A fastening patch for the belt of a wearable seat. It sits under a pull tab and grips the belt's loop-faced cloth, so that an elastic strap stays as tight as the wearer set it.

- Datum: the tab's rear end. The tab is 44 mm wide up to 64 mm, then tapers.
- The first 20 mm under the tab are taken by the end of the elastic strap, 1.5 mm thick.
- The patch is sewn to the tab and lies on a curve of about 105 mm radius.
- Load: 36 N along the belt, from one hanging leg doubled in a step.
- Opened and closed several times a shift, amid lint and dust.
- 3,000 a year.

Between the strap's end and the taper there are 44 mm. The patch takes 36 of them, starting 1 mm clear of the strap, and the tab's full width of 44 mm. The 36 N then spread over 15.8 cm², or 2.3 N/cm². Hook tape holds several times that in shear, which leaves room for hooks that clog with lint.

Polyamide hook tape 1.5 mm thick matches the strap's end beside it, so the tab lies flat over both without a step. The shape is a plain rectangle cut across the roll. A hot laser does that without a tool and seals the edges, which would otherwise fray at the seam.

The part in build123d (millimetres):

```python
"""Tab hook. The origin lies in the middle of its rear end, 21 mm ahead of the tab's rear end.
From there x runs forward under the tab, and z points to the belt, which the hooks face."""

import math
from build123d import *

STITCH = 0.05
HOOK_T = 1.5
TAB_HOOK = 36
SEAM = (1.6, 0.2)
EYE_R = 3.6
BELT_T = 2
TENSION_W = 44
TENSION_V = 84
BELT_PLAN = [66, (45, 52), 48, (45, 97), 12, (70, 104)]
TAB_LAP = 20
PELVIS, PELVIS_YAW, BELT_AT, BELT_TILT = (180, 53), 9, (-197, 678), 25


def tan(degrees):
    return math.tan(math.radians(degrees))


def sin(degrees):
    return math.sin(math.radians(degrees))


def cos(degrees):
    return math.cos(math.radians(degrees))


def blend(rows, s, column):
    """A column of a table at s, eased from row to row."""
    for a, b in zip(rows, rows[1:]):
        if s <= b[0]:
            t = max(s - a[0], 0) / (b[0] - a[0])
            return a[column] + (b[column] - a[column]) * t * t * (3 - 2 * t)
    return rows[-1][column]


class Strap:
    """A length of textile as it is worn: runs and bends of its middle layer. A skewed bend also turns it aside, though it is cut straight.
    It starts at its own origin, along x with z square to it; place says where that lies, and at where it has got to."""

    def __init__(self, place, width, thick, edges=None, seams=()):
        self.place, self.width, self.thick, self.edges, self.seams = place, width, thick, edges, seams
        self.steps, self.end, self.length = [], Location(), 0

    @property
    def at(self):
        return self.place * self.end

    @staticmethod
    def move(angle, size, skew, share=1.0):
        if not angle:
            return Pos(X=size * share)
        r, drift = math.copysign(size, angle), size * math.radians(abs(angle)) * share * tan(skew)
        return Rot(Z=-skew) * Pos(0, drift, r) * Rot(Y=-angle * share) * Pos(Z=-r) * Rot(Z=skew)

    def along(self, index, share=0.0):
        """The place part way along one of its steps."""
        *shape, frame = self.steps[index][:4]
        return self.place * frame * self.move(*shape, share)

    def bend(self, angle, radius, skew=0):
        length = radius * math.radians(abs(angle)) / cos(skew) if angle else radius
        self.steps.append((angle, radius, skew, self.end, self.length, length))
        self.end, self.length = self.end * self.move(angle, radius, skew), self.length + length
        return self

    def run(self, length):
        return self.bend(0, length) if length > 0.01 else self

    def follow(self, plan, outside=0.0):
        """Runs and bends, so far outside their line."""
        for item in plan:
            self.bend(item[0], item[1] + outside, *item[2:]) if isinstance(item, tuple) else self.run(item)
        return self

    def through(self, points, radii):
        """On through points in its plane of bending; it heads for the first already, and rounds the corners."""
        for corner, following, radius in zip(points, points[1:], radii):
            way = (self.at.inverse() * Pos(following)).position - (self.at.inverse() * Pos(corner)).position
            angle = math.degrees(math.atan2(way.Z, way.X))
            self.run((corner - self.at.position).length - radius * tan(abs(angle) / 2)).bend(angle, radius)
        return self.run((points[-1] - self.at.position).length)

    def reversed(self):
        """The same strap from its other end."""
        strap = Strap(self.at * Rot(Z=180), self.width, self.thick, seams=self.seams)
        for step in self.steps[::-1]:
            strap.bend(*step[:3])
        return strap

    def back_along(self, place, steps, offset, length):
        """It lies face to face on steps that came the other way, offset along their z."""
        goal = self.length + length
        for angle, radius, skew, frame, _, _ in (step for step in steps[::-1] if step[0]):
            x, y, _ = (self.at.inverse() * place * frame * self.move(angle, radius, skew)).position
            self.run(min(x + y * tan(skew), goal - self.length))
            radius -= offset * math.copysign(1, angle)
            room = math.degrees((goal - self.length) * cos(skew) / radius)
            if room > 0.1:
                self.bend(-math.copysign(min(abs(angle), room), angle), radius, -skew)
        return self.run(goal - self.length)

    def eye(self, side, lap, radius=EYE_R, back=45, long=0, gap=STITCH):
        """It turns round a bar that lies radius above (1) or below (-1) it, and laps back on itself."""
        steps, small, layer = list(self.steps), 2 * self.thick, self.thick + gap
        slope = (radius * (1 + cos(back)) - small * (1 - cos(back)) - layer) / sin(back)
        self.follow([(side * 180, radius), long, (side * back, radius)] if long else [(side * (180 + back), radius)])
        return self.run(slope).bend(-side * back, small).back_along(self.place, steps, side * layer, lap)

    def hook_tape(self, side, length):
        """Sewn on one face of its end."""
        offset = side * ((self.thick + HOOK_T) / 2 + STITCH)
        return Strap(self.at * Pos(Z=offset) * Rot(Y=180), self.width, HOOK_T).back_along(self.place, self.steps, offset, length)

    def span(self, s):
        return (blend(self.edges, s, 1), blend(self.edges, s, 2)) if self.edges else (-self.width / 2, self.width / 2)

    def sections(self, index):
        """They lie along the line of a bend; seams and woven ribs are furrows in the outer face."""
        angle, size, skew, frame, start, length = self.steps[index]
        count = max(2, 2 * math.ceil(abs(angle) / 20), math.ceil(length / 5) if self.edges else 0) if angle or self.edges else 1
        skews = [0] + [step[2] for step in self.steps] + [0]
        for k in range(count + 1):
            (low, high), face = self.span(start + length * k / count), -self.thick / 2
            slant = tan(skew if angle else skews[index + 2 * (k == count)])
            furrows = [(low + y + j * SEAM[0] / 2, face + SEAM[1] * (j == 0)) for y in self.seams for j in (-1, 0, 1)]
            corners = [(low, face), *furrows, (high, face), (high, -face), (low, -face)]
            yield frame * self.move(angle, size, skew, k / count) * Wire.make_polygon([(y * slant, y, z) for y, z in corners])

    def part(self):
        skin, ends = [], []
        for index, (angle, size, skew, frame, _, _) in enumerate(self.steps):
            wires = list(self.sections(index))
            if angle and not skew and not self.edges:
                solid = Solid.revolve(Face(wires[0]), abs(angle), Axis((0, 0, math.copysign(size, angle)), (0, -angle, 0)).located(frame))
            else:
                solid = Solid.make_loft(wires, ruled=len(wires) == 2)
            ends += [Face(wires[0]), Face(wires[-1])]
            skin += [face for face in solid.faces() if all((face.center() - end.center()).length > 0.01 for end in ends[-2:])]
        with BuildPart() as strap:
            add(Solid(Shell(skin + [ends[0], ends[-1]])), clean=False)
        return strap.part


def frame_at(origin, along, normal):
    return Location(Plane(origin, along, normal))


def pelvis():
    return Pos(*PELVIS) * Rot(Z=PELVIS_YAW)


def belt_frame():
    """The lower edge of the belt, in the middle of the back; x forward."""
    return pelvis() * Pos(BELT_AT[0], 0, BELT_AT[1]) * Rot(Y=-BELT_TILT)


def belt_place(side, items, outside, v=TENSION_V):
    """A frame that heads round the right (-1) or left (1) hip with z toward the wearer, after the given items of a plan."""
    start = belt_frame() * frame_at((0, 0, v), (0, side, 0), (1, 0, 0))
    return Strap(start, 0, 0).follow(items).at * Pos(Z=-outside)


def tab_hook_of(side):
    """Under the grey tab, where it grips the belt."""
    outside, radius = (BELT_T + HOOK_T) / 2 + STITCH, BELT_PLAN[5][1]
    strap = Strap(belt_place(side, [*BELT_PLAN[:5], (math.degrees((TAB_LAP + 1) / radius), radius)], outside), TENSION_W, HOOK_T)
    return strap.bend(math.degrees(TAB_HOOK / (radius + outside)), radius + outside)


result = tab_hook_of(1).part()
```
